Pulling on the mains cord of a double-insulated vacuum station must never load its terminals; this clamp holds the cord down on the station's base. Taking the cord's axis as datum, the sheath is 5.8 mm in diameter and lies between two cheeks 6 mm apart and 12 mm long. Posts of 6.4 mm diameter, with pilots for 2.9 mm screws, stand 8 mm to either side, and posts and cheeks end 2.9 mm above the axis. From below, two teeth of the base press 1 mm into the sheath, 2.25 mm before and behind the clamp's middle. The cord must hold against repeated pulls of 100 N without creeping or being cut. The part sits near mains wiring, and 60,000 a year are made.

Smooth jaws would rely on friction alone, and PVC sheath creeps away from them. This clamp bites instead.

Three ribs, 4.5 mm apart, stand 1.2 mm below a 2 mm plate. The base's two teeth fall midway between them, so the cord is pressed into a slight wave and has to bend to slip. The ribs are 1.8 mm thick at the root, and their 15° flanks narrow to a blunt edge of about 1.2 mm, which dents the sheath without slicing it. At 5.6 mm they fit between the cheeks, which keep the cord from spreading out of the grip.

The plate is 23 × 12 mm and lands on posts and cheeks. The bite is therefore set by the parts and not by how hard the screws are turned.

Flame-retardant PA6 is tough under the screw heads, insulates, and is injection-moulded complete with its holes. The 100 N pull is still to be tested.

CAD program (FreeCAD, mm):

```python
"""Cord clamp."""

import math
import FreeCAD as App
import Part
from FreeCAD import Vector

BIG_CLEAR = 3.2
CORD_D = 5.8

TOOTH, TOOTH_PITCH = 1.2, 4.5  # of the cord's anchorage


def make_tooth(w, h, y, draft):
    """A tooth w by h at its root on z = 0, run down to -TOOTH; its sides lean in by the draft."""
    lean = TOOTH * math.tan(math.radians(draft))
    tooth = Part.makeWedge(
        -w / 2, 0, -h / 2, -h / 2 + lean, -w / 2 + lean,
        w / 2, TOOTH, h / 2, h / 2 - lean, w / 2 - lean,
    )
    tooth.rotate(Vector(0, 0, 0), Vector(1, 0, 0), -90)
    tooth.translate(Vector(0, y, 0))
    return tooth


def make_cord_clamp():
    """Its three teeth and the base's two bite the sheath from both sides, between cheeks that keep the cord from spreading.
    The cord runs along y; z = 0 is the plate's underside, 2.9 above the cord's axis."""
    plate = Part.makeBox(23, 12, 2, Vector(-11.5, -6, 0))
    plate = plate.makeFillet(3, [e for e in plate.Edges if e.BoundBox.ZLength > 1])
    teeth = [make_tooth(CORD_D - 0.2, 1.8, k * TOOTH_PITCH, 15) for k in (-1, 0, 1)]
    clamp = plate.multiFuse(teeth).removeSplitter()
    for x in (-8, 8):
        clamp = clamp.cut(Part.makeCylinder(BIG_CLEAR / 2, 4, Vector(x, 0, -1)))
    return clamp


result = make_cord_clamp()
Part.show(result)
```
